- Closes the mouth of a burner head round its guard, and aims the sensors that watch the patient's skin.
- Datum: the burner's axis; z = 0 at the mouth, z toward the patient.
- Housing: bore 168 mm; bosses at z = -5 on a 156 mm circle (90°, 210°, 330°) for 3.5 mm tapping screws.
- Reflector: rim 124 mm at z = -5, about 80 °C.
- Guard: a 128 mm plate from z = -4.5 to -3. It turns by 14° to come off; a 4 x 5 mm ball plunger at 60° and a 4 x 12 mm switch at 172° face its edge.
- Felt ring, bore 130 mm, 3 mm thick, starts at z = -10.
- Two thermopile cans, TO-39, at 30° and 150°, must see the axis from 30 to 150 mm beyond the mouth. Their field is 75° x 110°. The cap is 8.2 mm, the flange up to 9.4 mm with a tab at its edge, and the leads stand on a 5.08 mm circle.
- Three distance sensors, 10 mm bodies, on a 152 mm circle from 0°.
- Sight lines at (45, -55) and (-71, -18).
- 60 a year.

Everything here is about aim. Each thermopile sits 73 mm from the axis, 3.5 mm inside the mouth, tilted inward by 50°. Its window opens as a 70° cone, so it looks between 15° and 85° off the axis. It therefore sees the axis from 73 / tan 85° - 3.5 = 3 mm to 73 / tan 15° - 3.5 = 269 mm, well past what is asked.

Slanted pockets and cones in a thin ring are awkward to mill but free to print, so the ring is made in PA12 powder, with no tooling.

The thermopiles go in from the patient's side, flange and all. A pocket of 8.6 mm would clear the cap but is 0.8 mm too narrow for a flange of 9.4 mm, so the pockets are 9.6 mm wide, with a groove 1.2 mm wide and 1.3 mm deep for the tab along the side away from the burner's axis. The holes behind are 6.5 mm, for leads that span 5.6 mm. The 11.6 mm bosses keep a wall of 1 mm, which still prints but is too thin for the groove. On that side the groove runs in the ring's 5 mm flange, and stays 2 mm short of its edge.

The flange is 167 mm across and 5 mm thick, and lies flush in the housing. A 128.8 mm recess takes the guard and lets it turn. Behind it a 124.8 mm bore clears the hot rim by 0.4 mm, and a 7 mm tongue, 130 mm outside, centres the felt.

Plunger and switch sit in radial 4.2 mm holes in thickened bosses, level with the guard's edge. Distance sensors get 10.5 mm holes, sight lines 7 mm. Screw heads are sunk by 2 mm, so they stand out toward the patient by less than 1 mm.

The part in CadQuery (millimetres):

```python
"""Sensor ring. Here the mouth lies at z = 172, not at 0; z points to the patient."""

import math
import cadquery as cq

LEAD_IN = 0.5
Z_MOUTH = 172
SWITCH_D = 4
DRUM_D = 174
DRUM_WALL = 3
REFLECTOR_RIM = 124
RING_T = 5
RING_BACK = 5
LINER_D = 130
LINER_T = 3
SENSOR_CIRCLE = 152
RING_PCD = 156
GUARD_D = 128
GUARD_T = 1.52
STUD_SHOULDER = (4, 2)
Z_RIM = Z_MOUTH - RING_T
Z_GUARD = Z_RIM + STUD_SHOULDER[1] - GUARD_T
LASER_EYE = (45, -55)
THERMOMETER_EYE = (-71, -18)
SKIN_TURNS, SKIN_TILT, SKIN_FIELD = (30, 150), 50, 70
DETENT_TURN, GUARD_SWITCH_TURN, DETENT_SIZE, GUARD_SWITCH_L = 60, 172, (4, 5, 3), 12  # the ball plunger: body, length and ball


def corners(points):
    """An outline from points; a third number chamfers that corner."""
    out = []
    for before, point, after in zip([points[-1], *points], points, [*points[1:], points[0]]):
        here = cq.Vector(*point[:2])
        if len(point) > 2:
            out += [(here + (cq.Vector(*other[:2]) - here).normalized() * point[2]).toTuple()[:2] for other in (before, after)]
        else:
            out.append(point)
    return out


def spoke(r, z, angle, tilt=90):
    """A workplane at radius r, turned round the z axis, with its normal tilted from +z towards the outside."""
    place = (
        cq.Location((0, 0, 0), (0, 0, 1), angle)
        * cq.Location((r, 0, z))
        * cq.Location((0, 0, 0), (0, 1, 0), tilt)
    )
    return cq.Workplane(cq.Plane(place))


def guard_edge(angle):
    """In the sensor ring's seat, level with the guard, with z pointing outward."""
    return spoke(GUARD_D / 2 + 0.4, Z_GUARD + GUARD_T / 2, angle)


seat, bore, rim, back = GUARD_D / 2 + 0.4, REFLECTOR_RIM / 2 + 0.4, DRUM_D / 2 - DRUM_WALL - 0.5, Z_RIM - RING_BACK
collar = LINER_D / 2 + LINER_T + 1
skin_eyes = [spoke(73, Z_MOUTH - 3.5, turn, -SKIN_TILT) for turn in SKIN_TURNS]

carrier = (
    cq.Workplane("XZ")
    .polyline(corners([
        (seat, Z_MOUTH, LEAD_IN), (seat, Z_RIM - 1), (bore, Z_RIM - 1), (bore, back - 7, 0.5),
        (LINER_D / 2, back - 7, 0.5), (LINER_D / 2, back), (collar, back), (collar, Z_RIM),
        (rim, Z_RIM, 0.5), (rim, Z_MOUTH, 0.5),
    ]))
    .close()
    .revolve(360, (0, 0, 0), (0, 1, 0))
)

for eye, turn in zip(skin_eyes, SKIN_TURNS):
    boss = eye.workplane(offset=-1).circle(5.8).extrude(-7)
    foot = (
        cq.Workplane("XY")
        .box(8, 14, RING_BACK + 1, centered=(True, True, False))
        .translate((collar + 2, 0, back))
        .rotate((0, 0, 0), (0, 0, 1), turn)
    )
    window = cq.Solid.makeCone(2, 2 + 24 * math.tan(math.radians(SKIN_FIELD / 2)), 24).moved(eye.plane.location)  # its window
    groove = eye.workplane(offset=-6).box(9.6 / 2 + 1.3, 1.2, 8, centered=(False, True, False))  # the groove for its tab, away from the burner's axis
    carrier = carrier.union(boss).union(foot).cut(window).cut(groove)

for turn, length in ((DETENT_TURN, DETENT_SIZE[1]), (GUARD_SWITCH_TURN, GUARD_SWITCH_L)):
    carrier = carrier.union(guard_edge(turn).workplane(offset=1).circle(3.5).extrude(length + 1))
carrier = carrier.cut(
    guard_edge(DETENT_TURN).workplane(offset=-1).circle(DETENT_SIZE[0] / 2 + 0.1).extrude(DETENT_SIZE[1] + 1)
)
carrier = carrier.cut(
    guard_edge(GUARD_SWITCH_TURN).workplane(offset=-1).circle(SWITCH_D / 2 + 0.1).extrude(rim - seat + 2)
)

mouth = cq.Workplane("XY", origin=(0, 0, Z_MOUTH))
carrier = carrier.copyWorkplane(mouth).polarArray(SENSOR_CIRCLE / 2, 0, 360, 3).hole(10.5, RING_T + 0.5)
carrier = carrier.copyWorkplane(mouth).pushPoints([LASER_EYE, THERMOMETER_EYE]).hole(7, RING_T + RING_BACK + 0.5)
carrier = carrier.copyWorkplane(mouth).polarArray(RING_PCD / 2, 90, 360, 3).cboreHole(3.9, 7.2, 2, RING_T + 0.5)
for eye in skin_eyes:
    carrier = carrier.copyWorkplane(eye.workplane(offset=12)).cboreHole(6.5, 9.6, 18, 20.5)

result = carrier
```
